- Link between a small linear slide and a pivot, in one of four supports under a precision table.
- Datum: pivot axis, and the top face of the slide's carriage.
- Below: carriage 34 mm wide, with M4 threads at (±13, ±13), 5 mm deep.
- Above: crossed roller bearing of 70 mm outside diameter, its underside 12 mm above the datum. The outer ring is held by six M3 screws on a 57 mm circle. The inner ring, up to 41.5 mm, must turn freely.
- At the side, 37 mm from the axis: a drive lug with two M4 screws, at y = −20 and −31, 6 mm up. It bears from y = −14 outwards and is pushed and pulled with 900 N at y = −60.
- 900 N presses down through the pivot.
- Travel ±21 mm; clean, dry room.
- 120 pieces a year.

The saddle must hold three neighbours within 12 mm of height. It is a 74 mm square block of 6061, milled in a vise. That leaves 2 mm round the 70 mm bearing and puts the side face at 37 mm for the lug.

A recess 48 mm across and 1 mm deep frees the inner ring, while the outer ring rests on the land around it. The four carriage screws lie inside this recess, sunk 6.5 mm, so the bearing covers them. They must go in first. Under their heads 5.5 mm of metal remains.

The bearing's M3 threads go right through, which is simplest to tap.

The lug pulls off-centre. Tipping about its edge at y = −14, 900 N x 46 mm loads the outer M4 screw with about 2.2 kN. Its thread is therefore 12 mm deep, three diameters, in aluminium.

CAD program (CadQuery, mm):

```python
"""Saddle. z counts from the foot of the slide's rail: the carriage's top face, the datum, lies at z = 28."""

import cadquery as cq

PITCH = {3: 0.5, 4: 0.7, 5: 0.8, 6: 1, 8: 1.25, 9.73: 0.907, 10: 1.5, 12: 1.75, 16: 2}  # ISO coarse; 9.73 is G1/8
CLEARANCE = {3: 3.4, 4: 4.5, 5: 5.5, 6: 6.6, 8: 9, 10: 11, 12: 13.5}  # ISO 273 medium
COUNTERBORE = {3: 6.5, 4: 8.2, 5: 10.2, 6: 11, 8: 15, 10: 18}  # for ISO 4762 heads


def tapped(body, plane, points, m, depth):
    """Blind threads at their major diameter; under them the tap drill runs three pitches on."""
    drill = round(m - PITCH[m] + 0.01, 1)
    return (
        body.copyWorkplane(plane)
        .pushPoints(points)
        .circle(m / 2)
        .cutBlind(depth)
        .copyWorkplane(plane)
        .pushPoints(points)
        .circle(drill / 2)
        .cutBlind(depth + 3 * PITCH[m])
    )


RAIL_15_H = 28
RAIL_15_HOLES = 26  # spacing, both ways
PIVOT_OUTER = 57  # crossed roller bearing
SADDLE = 74
SADDLE_T = 12
LUG_SCREWS = [(-20, 0), (-31, 0)]

saddle = (
    cq.Workplane("XY", origin=(0, 0, RAIL_15_H))
    .box(SADDLE, SADDLE, SADDLE_T, centered=(True, True, False))
    .faces(">Z")
    .workplane()
    .circle(48 / 2)
    .cutBlind(-1)  # frees the pivot's inner ring
    .faces(">Z")
    .workplane()
    .rarray(RAIL_15_HOLES, RAIL_15_HOLES, 2, 2)
    .cboreHole(CLEARANCE[4], COUNTERBORE[4], 6.5)
    .faces(">Z")
    .workplane()
    .polarArray(PIVOT_OUTER / 2, 0, 360, 6)
    .hole(3)
)

lug_side = cq.Workplane("YZ", origin=(-SADDLE / 2, 0, RAIL_15_H + SADDLE_T / 2))
saddle = tapped(saddle, lug_side, LUG_SCREWS, 4, 12)

result = saddle
```
